A bench plate washer lowers its needle head on a vertical screw lift. This part carries the lift. x runs forward from the rear panel's inner face, y to the right from the lift's centre plane, and heights start at the bench.

- Guide rail: 110 mm long, back at x = 3, six M3 screws every 20 mm from height 60.3.
- Motor: hangs below height 44.5, axis at x = 24.5; 42.3 mm square, boss 22 mm, M3 holes 31 mm apart.
- Home sensor: M3 screw at y = 18.5, height 76.5.
- Rear panel: holes at y = ±19, heights 56 and 64; too thin to take the moment.
- Side rail: face at y = -33, holes at x = 15, 25, 77, 87, height 61.
- Deck: heights 78 to 81, open to x = 36, y = -35 to 47.
- 50 N down at x = 196.5 leaves no bend.
- Salt solution, detergent and ethanol may drip on it.
- 1,500 a year.

The load hangs far ahead of a panel that cannot hold it, so the moment must go into the side rail. I cut the bracket from 3 mm stainless 304, which stands the liquids, and fold it twice.

The back's foot lies flat on the panel and leaves no room for nuts. The sheet itself is therefore tapped M3, six turns deep.

One fold makes the motor's shelf, with a 22.2 mm hole that centres the boss. The motor's two rear screw holes begin only 1.3 mm from the bend, and folding would pull them oval. So I leave them out of the flat sheet and have them drilled after folding, from below, through a jig that locates in the boss's hole and the front pair. The other fold makes a cheek reaching 94 mm forward. If the panel takes nothing, the cheek's front pair of screws carries 50 x 176.5 / 62 = 142 N.

Forward, the cheek is 23 mm high and stays 2 mm under the deck. At the rear it continues to the top as a flange, 14 mm deep. Without it, the flat back alone would see 50 x 195 / 81 mm³ = 120 MPa and flex far more.

The cheek starts 2.5 mm above the shelf's bend, so the folds stay apart.

The part in build123d (millimetres):

```python
"""Lift bracket. Here the rear panel's inner face lies at x = 6 and the lift's centre plane at y = 59; z starts at the bench."""

from collections import namedtuple
from build123d import *

UP = (0, 0, 1)
FRONT = (1, 0, 0)
RIGHT = (0, 1, 0)
CUT = Mode.SUBTRACT
THREAD_PITCH = {3: 0.5, 4: 0.7, 6: 1}
M3_CLEAR = 3.4
PLATE_Y = 59
SHEET_T = 1.5
BRACKET_T = 3
PANEL_X = 4.5
PANEL_IN = PANEL_X + SHEET_T
SIDE_Y = (8, 26)
SIDE_Z = 76
MOTOR_P = 31
MOTOR_BOSS = 22
MOTOR_HOLES = [(a * MOTOR_P / 2, b * MOTOR_P / 2) for a in (-1, 1) for b in (-1, 1)]
LIFT_X = 30.5
LIFT_HALF = 24
LIFT_MOTOR_Z = 44.5
LIFT_TOP = 166
SHELF_X = 54
STROKE = (-25, 0.6)
CHEEK_X, CHEEK_Z, CHEEK_SCREWS = (20, 100), 53, [(x, 61) for x in (21, 31, 83, 93)]
LIFT_HOLES = [(PLATE_Y + side * 19, z) for side in (-1, 1) for z in (56, 64)]
BLOCK_Z = 137
BLOCK_L = 39.9
GUIDE_HOLES = [BLOCK_Z + BLOCK_L / 2 + STROKE[1] + 2.75 - 20 * k for k in range(6)]  # the head in the first is the upper stop
SADDLE_Z = (78, 158)
LIFT_EYE = (PLATE_Y + 11.5, SADDLE_Z[0] - 1.5)
Bore = namedtuple("Bore", "at along d depth tap ream flat", defaults=(0, 0, False))
Fold = namedtuple("Fold", "line t plane length")


def block(x, y, z, r=0, taper=0):
    """A block between limits, x and y taken at z[0]. It narrows toward z[1], which may lie below."""
    with BuildPart() as solid:
        with BuildSketch():
            RectangleRounded(x[1] - x[0], y[1] - y[0], r) if r else Rectangle(x[1] - x[0], y[1] - y[0])
        extrude(amount=abs(z[1] - z[0]), taper=taper)
    return Location((sum(x) / 2, sum(y) / 2, z[0]), (180 * (z[1] < z[0]), 0, 0)) * solid.part


def bent(line, t, plane, length):
    with BuildPart() as solid:
        with BuildSketch(plane):
            with BuildLine():
                FilletPolyline(*line, radius=2 * t)
                offset(amount=t, side=Side.LEFT)
            make_face()
        extrude(amount=length)
    return solid.part


def drilled(bores):
    cuts = [(b, b.ream or b.d - bool(b.tap) * THREAD_PITCH.get(b.d, 0), b.depth) for b in bores] + [(b, b.d, b.tap) for b in bores if b.tap]
    return [Solid.make_cylinder(d / 2, depth, Plane(origin=b.at, z_dir=b.along)) for b, d, depth in cuts]


def sheet_taps(points, along, t, d=3):
    return [Bore(p, along, d, t, t) for p in points]


EYE_SCREW = 7  # from a home sensor's eye to its screw
LIFT_FOLD = Fold([(PANEL_IN, LIFT_TOP), (PANEL_IN, LIFT_MOTOR_Z), (SHELF_X, LIFT_MOTOR_Z)], BRACKET_T, Plane.XZ.offset(-PLATE_Y - LIFT_HALF), 2 * LIFT_HALF)
CHEEK_FOLD = Fold([(PANEL_IN, PLATE_Y), (PANEL_IN, SIDE_Y[1]), (CHEEK_X[1], SIDE_Y[1])], BRACKET_T, Plane.XY.offset(CHEEK_Z), LIFT_TOP - CHEEK_Z)
LIFT_BORES = sheet_taps([(PANEL_IN, y, z) for y, z in LIFT_HOLES + [(PLATE_Y, z) for z in GUIDE_HOLES] + [(LIFT_EYE[0] + EYE_SCREW, LIFT_EYE[1])]], FRONT, BRACKET_T)
LIFT_BORES += sheet_taps([(x, SIDE_Y[1], z) for x, z in CHEEK_SCREWS], RIGHT, BRACKET_T)
LIFT_BORES += [Bore((LIFT_X + x, PLATE_Y + y, LIFT_MOTOR_Z), UP, M3_CLEAR, BRACKET_T + 1) for x, y in MOTOR_HOLES]  # the rear two, close to the bend, are drilled after folding

with BuildPart() as bracket:
    add([bent(*LIFT_FOLD), bent(*CHEEK_FOLD)])
    add(block(CHEEK_X, (0, PLATE_Y), (SIDE_Z, LIFT_TOP)), mode=CUT)
    with BuildSketch(Plane.XY.offset(LIFT_MOTOR_Z)):
        with Locations((LIFT_X, PLATE_Y)):
            Circle(MOTOR_BOSS / 2 + 0.1)
    extrude(amount=BRACKET_T, mode=CUT)
    add(drilled(LIFT_BORES), mode=CUT)

result = bracket.part
```
